- Carries the push and pull of a small air cylinder to the customer's tool. All lengths are from its outer tip.
- Slides in a 10.00 mm guide and a rubber lip seal for a 10 mm rod. Retracted, the seal starts at 8.6 mm. At assembly, guide and seal are passed over the tip; the free lip is 9.5 mm.
- The piston has a 10 mm socket ending at 50.3 mm, then a 6 mm hole to 55.7 mm with a 90° countersink, 8.4 mm wide, at the far end. The joint must be permanent and airtight, as it parts the air on the piston's two sides, and end flush.
- The tool is held by an M5 screw, with 7 mm of full thread. An 8 mm spanner holds the rod meanwhile.
- 1.3 kN along the axis, both ways, at every stroke end, and 3.1 kN in a single crash, without yielding; no side load.
- Dry air, -10 to 60 °C, no plating. 20,000 a year.

304 stainless needs no plating, and 10 mm bar is already close to size. The ends are turned, the flats milled, and one centreless grinding pass brings the shank to 9.96 mm, which leaves 0.04 mm of play in the guide.

A 5.98 mm spigot passes through the piston and is riveted into its countersink, over anaerobic sealant that closes the play round shank and spigot to the air. The head bears on about 27 mm², so 1.3 kN makes 48 MPa; inward, the shoulder takes the load on 35 mm². A 3.1 kN crash makes about 114 MPa under the head and 110 MPa in the spigot, well below the yield of the aluminium piston (about 240 MPa) and of 304 (about 205 MPa). Shear round the head's root, 1.2 mm high, is 138 MPa. Soft 304 would yield there at about 118 MPa, but riveting squeezes the head's metal by about a third, which more than doubles its yield.

The tip starts at 7.2 mm and widens at 30°, so it enters the 9.5 mm lip and opens it gently. The flats are 8 mm across and 4 mm long, and run out in 30° ramps that lift the lip instead of cutting it. The ramps end 5.7 mm from the tip, short of the seal at 8.6 mm. The M5 hole is tapped to 9.4 mm and drilled to 11 mm, room for the tap's lead beyond the full thread.

The model, in CadQuery:

```python
"""Piston rod. Its origin is on the tip. Before riveting, the spigot is longer by the metal of the head."""

import math
import cadquery as cq

STROKE = 25  # +1 / 0
TRAVEL = STROKE + 0.3  # between the stops, so that the tolerances leave the full stroke
ROD_D = 10
ROD_OUT = 4.5
EDGE = 0.3  # lead-ins and broken edges
SEAL_LEAD_ANGLE = 30
FLOOR_AT = 52
M5, M5_PITCH, M5_TAP_DRILL, M5_MOUTH_D = 5, 0.8, 4.2, 5.4
BUMPER_PROUD = 0.8  # the rubbery bumper stands this far past the piston's end, so that metal never strikes metal
FRONT_STOP_AT = 11.5  # where the piston stops with the rod out, from the cylinder's front face
PISTON_AT = FRONT_STOP_AT + TRAVEL
PISTON_LENGTH = FLOOR_AT - BUMPER_PROUD - PISTON_AT
SOCKET_DEPTH = 9
SPIGOT_D, SPIGOT_PLAY = 6, 0.02
RIVET_D = 8.4  # 90 degree countersink
RIVET_H = (RIVET_D - SPIGOT_D) / 2
ROD_PLAY = 0.04
ROD_LENGTH = ROD_OUT + PISTON_AT + PISTON_LENGTH
ROD_SHOULDER = ROD_OUT + PISTON_AT + SOCKET_DEPTH
TIP_D, TIP_LENGTH = 7.2, 2.4
FLATS = 8
FLATS_LENGTH = 4
RAMP_LENGTH = (ROD_D - FLATS) / 2 / math.tan(math.radians(SEAL_LEAD_ANGLE))  # lifts the rod seal's lip off each flat
ROD_THREAD_DEPTH = 7  # full thread, M5 x 0.8
ROD_TAP_DEPTH = ROD_THREAD_DEPTH + 3 * M5_PITCH  # with the lead of a form C tap
ROD_DRILL_DEPTH = ROD_TAP_DEPTH + 2 * M5_PITCH
DRILL_POINT = 140


def half_section(*points):
    """A closed outline of (diameter, z) points, to revolve about z."""
    return cq.Workplane("XZ").polyline([(d / 2, z) for d, z in points]).close()


def drill_point(d):
    return d / 2 / math.tan(math.radians(DRILL_POINT / 2))


def rivet_stock():
    """The length of spigot that fills the countersink, rounded up to a tenth."""
    ratio = RIVET_D / SPIGOT_D
    return math.ceil(10 * RIVET_H * ((1 + ratio + ratio**2) / 3 - 1)) / 10


riveted = True

shank, spigot = ROD_D - ROD_PLAY, SPIGOT_D - SPIGOT_PLAY
if riveted:
    tail = [(spigot, ROD_LENGTH - RIVET_H), (RIVET_D, ROD_LENGTH), (0, ROD_LENGTH)]
else:
    end = ROD_LENGTH + rivet_stock()
    tail = [(spigot, end - EDGE), (spigot - 2 * EDGE, end), (0, end)]
rod = half_section(
    (0, 0), (TIP_D, 0), (shank, TIP_LENGTH), (shank, ROD_SHOULDER - EDGE), (shank - 2 * EDGE, ROD_SHOULDER),
    (spigot, ROD_SHOULDER), *tail).revolve(360, (0, 0, 0), (0, 1, 0))

# Female thread
thread = half_section(
    (0, 0), (M5_MOUTH_D, 0), (M5, (M5_MOUTH_D - M5) / 2), (M5, ROD_TAP_DEPTH), (M5_TAP_DRILL, ROD_TAP_DEPTH),
    (M5_TAP_DRILL, ROD_DRILL_DEPTH), (0, ROD_DRILL_DEPTH + drill_point(M5_TAP_DRILL))).revolve(360, (0, 0, 0), (0, 1, 0))

# Spanner flats, each running out in a ramp
flat = (
    cq.Workplane("YZ")
    .polyline([(FLATS / 2, 0), (ROD_D / 2, 0), (ROD_D / 2, FLATS_LENGTH + RAMP_LENGTH), (FLATS / 2, FLATS_LENGTH)])
    .close()
    .extrude(ROD_D / 2, both=True)
)

result = rod.cut(thread).cut(flat).cut(flat.mirror("XZ"))
```
